- Closes a small lens cell from behind and holds its stack of glass tight.
- Datum: the circle where it touches the last glass, z = 0, rearward positive.
- Last glass: 12 mm across, convex rear face of 128 mm radius, to be touched at 10.2 mm diameter; that opening stays free for light.
- Cell: bore 12.04 mm, then a relief 13.3 mm across from z = -0.3 to 0.7, then an M13 x 0.5 female thread to the cell's end at z = 5.4.
- It must stay inside the cell's end, where a second spanner works.
- Fitted and removed with a lens spanner; locking compound secures it.
- Clamping force only, indoor air, 1,000 a year.

A threaded ring suits a stack whose length varies a little, because it stops where the glass stops it. It is 4.5 mm long and ends 0.9 mm inside the cell, clear of the spanner that turns the cell.

The front is an 11.8 mm nose, smaller than the 12.04 mm bore, so it can follow the glass inward if the stack is short. It widens to the M13 x 0.5 thread by z = 0.8. About 3.7 mm of thread gives seven turns.

The bore is 10.2 mm, and its sharp front edge touches the glass. That leaves 0.8 mm of wall at the nose and 1.4 mm at the thread's crest, enough for clamping alone.

Two opposite notches in the rear face, 1.5 mm wide and 0.8 mm deep, take the spanner. The ring is turned from aluminium 6061-T6, with seat and thread in one chucking so that it presses squarely, and is anodised black.

CAD program (build123d, mm):

```python
"""Rear retainer."""

from collections import namedtuple
from build123d import *

Thread = namedtuple("Thread", "d pitch start end male")
Groove = namedtuple("Groove", "floor mouth start end")  # diameters, and its two walls along the axis
TUBE_D = 23
EDGE = 0.2
REAR_D = 12
REAR_CLEAR = 10.2
PLAY = 0.04
NOTCH_W, NOTCH_DEPTH = 1.5, 0.8  # for a lens spanner
CELL_L = 33
REAR_BORE = REAR_D + PLAY
CELL_RELIEF = Groove(13.3, REAR_BORE, 27.3, 28.3)
CELL_FEMALE_THREAD = Thread(13, 0.5, CELL_RELIEF.end, CELL_L, False)
REAR_RETAINER_L, REAR_RETAINER_NOSE = 4.5, 11.8
REAR_RETAINER_THREAD = Thread(CELL_FEMALE_THREAD.d, CELL_FEMALE_THREAD.pitch, 0.8, REAR_RETAINER_L, True)
REAR_RETAINER_OUTSIDE = [
    (REAR_RETAINER_NOSE, 0), (REAR_RETAINER_NOSE, EDGE), (REAR_RETAINER_THREAD.d, REAR_RETAINER_THREAD.start),
    (REAR_RETAINER_THREAD.d, REAR_RETAINER_L - 0.4), (REAR_RETAINER_THREAD.d - 0.8, REAR_RETAINER_L)]
REAR_RETAINER_INSIDE = [(REAR_CLEAR, 0), (REAR_CLEAR, REAR_RETAINER_L)]
UNDER_Z = (Align.CENTER, Align.CENTER, Align.MAX)


def half_section(outside, inside, plane=Plane.XZ):
    """Half of a turned piece, from (diameter, z) points that run from front to rear."""
    with BuildSketch(plane) as section:
        Polygon(*[(d / 2, z) for d, z in outside + inside[::-1]], align=None)
    return section.sketch


with BuildPart() as ring:
    revolve(half_section(REAR_RETAINER_OUTSIDE, REAR_RETAINER_INSIDE), Axis.Z)
    with Locations((0, 0, REAR_RETAINER_L)):
        Box(NOTCH_W, TUBE_D, NOTCH_DEPTH, align=UNDER_Z, mode=Mode.SUBTRACT)

result = ring.part
```
